Part wanted: the vacuum wall round the heated filament of a Pirani gauge. The datum is the flat steel header it stands on, z = 0, with the axis of the housing's bore as centre; the filament hangs 1.4 mm to one side of it.

- Gas enters through a 1.5 mm hole in the header, 1.8 mm off centre.
- A rubber ring, 9.7 x 7.3 x 2 mm, seals to the header and must end up 1.5 mm thick.
- A plastic housing holds the part down. Its room is 9.5 mm wide up to z = 2.5, where a ledge faces downwards; above that the bore narrows from about 8.4 to 8.1 mm.
- Filament and posts stay within 2.4 mm of the axis and reach down to z = 3.1.
- A steel cap is welded on top. Its shoulder is 8 mm in diameter at z = 10.5, with a 7.3 mm spigot 0.5 mm long below it.
- 6 bar absolute inside, high vacuum at other times; replaceable in service; 5,000 a year.

The wall has to be weldable and clean in vacuum, so it is 304 steel, turned from bar in two chuckings.

A 5 mm foot, 1.5 mm tall, passes through the rubber ring and stands on the header. It sets the squeeze at 0.5 in 2 mm, or 25%, however hard the housing is screwed down. The 4.2 mm bore in the foot opens over most of the gas hole.

Above the foot a flange, 9.4 mm across and 1 mm thick, covers the ring and meets the housing's ledge at z = 2.5. Pressure lifts the tube with about 0.5 MPa x 70.9 mm² = 35 N; shear at the flange's root is only about 1.4 MPa.

The barrel is 8 mm outside and 6.6 mm inside, which leaves 0.9 mm round the posts. A recess 7.35 mm wide and 0.5 mm deep centres the cap for welding.

CAD program (FreeCAD, mm):

```python
"""Pirani tube."""

import FreeCAD as App
import Part
from FreeCAD import Vector

FUSE_GAP = 0.05
PIRANI_D = 8
PIRANI_BORE = 6.6
PIRANI_L = 10.5
FOOT_D, FOOT_BORE, GLAND, FLANGE_D, FLANGE_T = 5, 4.2, 1.5, 9.4, 1
LAP = 0.5
LAP_D = 7.3

foot = Part.makeCylinder(FOOT_D / 2, GLAND)
flange = Part.makeCylinder(FLANGE_D / 2, FLANGE_T, Vector(0, 0, GLAND))
body = Part.makeCylinder(PIRANI_D / 2, PIRANI_L - GLAND, Vector(0, 0, GLAND))
tube = foot.multiFuse([flange, body]).removeSplitter()

top = Vector(0, 0, PIRANI_L)
down = Vector(0, 0, -1)
tube = tube.cut(Part.makeCylinder((LAP_D + FUSE_GAP) / 2, LAP, top, down))
tube = tube.cut(Part.makeCylinder(PIRANI_BORE / 2, PIRANI_L - GLAND - FLANGE_T, top, down))
tube = tube.cut(Part.makeCylinder(FOOT_BORE / 2, PIRANI_L + 1, top, down))

result = tube.removeSplitter()
Part.show(result)
```
